A thin plastic cap closes the top of a truck's body and carries the emergency stop buttons. It needs a firm support on each side, standing on the flat steel roof.

Measure x forward from the roof's rear edge and height from the roof's top face.
- The cap's underside slopes down toward the front by 1 in 5. Its two M5 screws on each side are at x = 37.4, height 82.3, and x = 150.1, height 59.8.
- Across the truck, the cap is flat over a 58 mm wide strip, centred within 2 mm on the screws. A raised hump begins on one side and a button well on the other.
- The roof is 10 mm S235 and extends to x = 190 here. The support is welded to it.
- A blow on a stop button puts about 200 N on each support.
- The cap must come off for service with its screws alone.
- 600 supports a year.

Two screws on a slope above a flat roof suggest a strap bent into a bridge. It is laser-cut from 5 mm S235, 50 mm wide to stay within the cap's flat strip, and bent twice on the brake.

The legs stand upright at x = 20 and 168, about 86 and 56 high, so the unequal legs make the slope and the cap lies flat on the top. The inner bend radius is 5 mm, equal to the thickness.

The screw holes are tapped straight into the strap. Five millimetres gives an M5 six turns of thread, and no loose nut is needed under a closed cap. The holes are drilled and tapped after bending: the rear one's edge is only 3 mm from its bend, which would pull it oval. A 200 N blow in the middle of the 148 mm span gives 200 x 148 / 4 = 7.4 N m. Over 208 mm³ that is 36 MPa.

CAD program (CadQuery, mm):

```python
"""Cap bridge. A bent strap with a sloping top, on which the cap is screwed.

It is drawn where it stands in the truck: the roof's rear edge is at x = 238 and its top face at z = 1268.
The middle of the strap's width is at y = 0.
"""

import math
import cadquery as cq

BOTH = (-1, 1)
ROOF_Z = 1268
COVER_REAR = 233
RIM_Z = 1316
RIM_SLOPE = 0.2
CAP_WALL, CAP_DECK = 3, 44
BRIDGE_W = 50
BRIDGE_T = 5
BRIDGE_SCREWS = (35, 150)
CAP_PLANE = cq.Plane(origin=(COVER_REAR, 0, RIM_Z + 1), xDir=(1, 0, -RIM_SLOPE), normal=(RIM_SLOPE, 0, 1))


def block(rear_x, rear_z, front_x, front_z, radius):
    """A block on the roof with a sloping top, rounded at its two upper corners."""
    return (
        cq.Workplane("XZ")
        .polyline([(rear_x, ROOF_Z), (front_x, ROOF_Z), (front_x, front_z), (rear_x, rear_z)])
        .close()
        .extrude(BRIDGE_W / 2, both=True)
        .edges("|Y and (not <Z)")
        .fillet(radius)
    )


under = cq.Workplane(CAP_PLANE).workplane(offset=CAP_DECK - CAP_WALL)
rear, front = (under.plane.toWorldCoords((x + s * 18, 0, 0)) for s, x in zip(BOTH, BRIDGE_SCREWS))

# the sheet's thickness, measured upright through the sloping top
drop = BRIDGE_T * math.hypot(1, RIM_SLOPE)
rise = BRIDGE_T * RIM_SLOPE

outside = block(rear.x, rear.z, front.x, front.z, 2 * BRIDGE_T)
inside = block(
    rear.x + BRIDGE_T, rear.z - rise - drop, front.x - BRIDGE_T, front.z + rise - drop, BRIDGE_T
)

result = (
    outside.cut(inside)
    .copyWorkplane(under)
    .pushPoints([(x, 0) for x in BRIDGE_SCREWS])
    .hole(5, BRIDGE_T)
)
```
